This plate lies on top of a quadcopter's four arm roots and carries its electronics. From the craft's centre, x left and y rearward:

- M3 arm bolts come up from below at (±23, ±33), into 5 mm posts that stand on the plate, and at (±9.1, ±23.2), where nothing stands above.
- Four M3 screws, also from below, hold the circuit boards at (±15.25, ±15.25). They must stay tight while the boards float on rubber cushions.
- The lower board covers the middle, so no spanner gets in there.
- A capacitor, 12.5 mm across and 20 mm long, lies crosswise on the plate at y = 35. The video transmitter begins at y = 45.

Each arm brings 23.5 N of lift, 110 mm outboard of its outer bolt. Weight counts, and carbon-fibre laminate isn't available. We build 1,000 craft a year, one plate in each.

Eight screws need a nut where no spanner reaches, so their threads have to belong to the plate. I give it 4.2 mm holes for M3 press nuts at the four inner arm bolts and the four board screws. The outer arm bolts pass through 3.2 mm holes into the posts.

The material is 3 mm phenolic laminate, routed. It is light, insulates under the boards, and is thick enough to seat the nuts. The arm's lift makes a couple of 152 N over the 17 mm between its bolts, so the outline follows the arms: 62 mm wide at the outer bolts and 44 mm at the waist.

The capacitor reaches y = 41.25, so the plate ends at 42, 3 mm ahead of the transmitter. The front end matches, and the plate fits either way round. An 18 mm hole in the middle, where nothing bears, saves about a gram.

The model, in CadQuery:

```python
"""Centre plate."""

import math
import cadquery as cq

M3_CLEAR = 3.2
CORNERS = {"front left": (1, -1), "rear left": (1, 1), "rear right": (-1, 1), "front right": (-1, -1)}
MOTOR_X, MOTOR_Y = 112.7, 95.9
CENTRE_T = 3
MID_POST_X, MID_POST_Y = 23, 33
STACK_PITCH = 30.5  # standard 30.5 mm M3 flight stack
PRESS_NUT_HOLE = 4.2
CENTRE_WINDOW_D = 18
WAIST = [(31, -36, 5), (31, -28, 5), (22, -15, 24), (22, 15, 24), (31, 28, 5), (31, 36, 5)]
CENTRE_SIDE = [(23, -42, 6), *WAIST, (23, 42, 6)]
ARM_ANGLE = math.degrees(math.atan2(MOTOR_Y - MID_POST_Y, MOTOR_X - MID_POST_X))
ARM_BOLT_PITCH = 17
NUT_X = MID_POST_X - ARM_BOLT_PITCH * math.cos(math.radians(ARM_ANGLE))
NUT_Y = MID_POST_Y - ARM_BOLT_PITCH * math.sin(math.radians(ARM_ANGLE))


def both_sides(side):
    """The corners of a left side, and back along the right."""
    return side + [(-x, *rest) for x, *rest in reversed(side)]


def four(x, y):
    return [(i * x, j * y) for i, j in CORNERS.values()]


MID_POSTS, PRESS_NUTS, STACK_SCREWS = four(MID_POST_X, MID_POST_Y), four(NUT_X, NUT_Y), four(STACK_PITCH / 2, STACK_PITCH / 2)

plate = (
    cq.Workplane("XY")
    .polyline([(x, y) for x, y, radius in both_sides(CENTRE_SIDE)])
    .close()
    .extrude(CENTRE_T)
)

for x, y, radius in CENTRE_SIDE:
    plate = (
        plate.edges("|Z")
        .filter(lambda e: abs(abs(e.Center().x) - x) < 1e-3 and abs(e.Center().y - y) < 1e-3)
        .fillet(radius)
    )

result = (
    plate.faces(">Z")
    .workplane(origin=(0, 0, 0))
    .hole(CENTRE_WINDOW_D)
    .pushPoints(MID_POSTS)
    .hole(M3_CLEAR)
    .pushPoints(PRESS_NUTS + STACK_SCREWS)
    .hole(PRESS_NUT_HOLE)
)
```
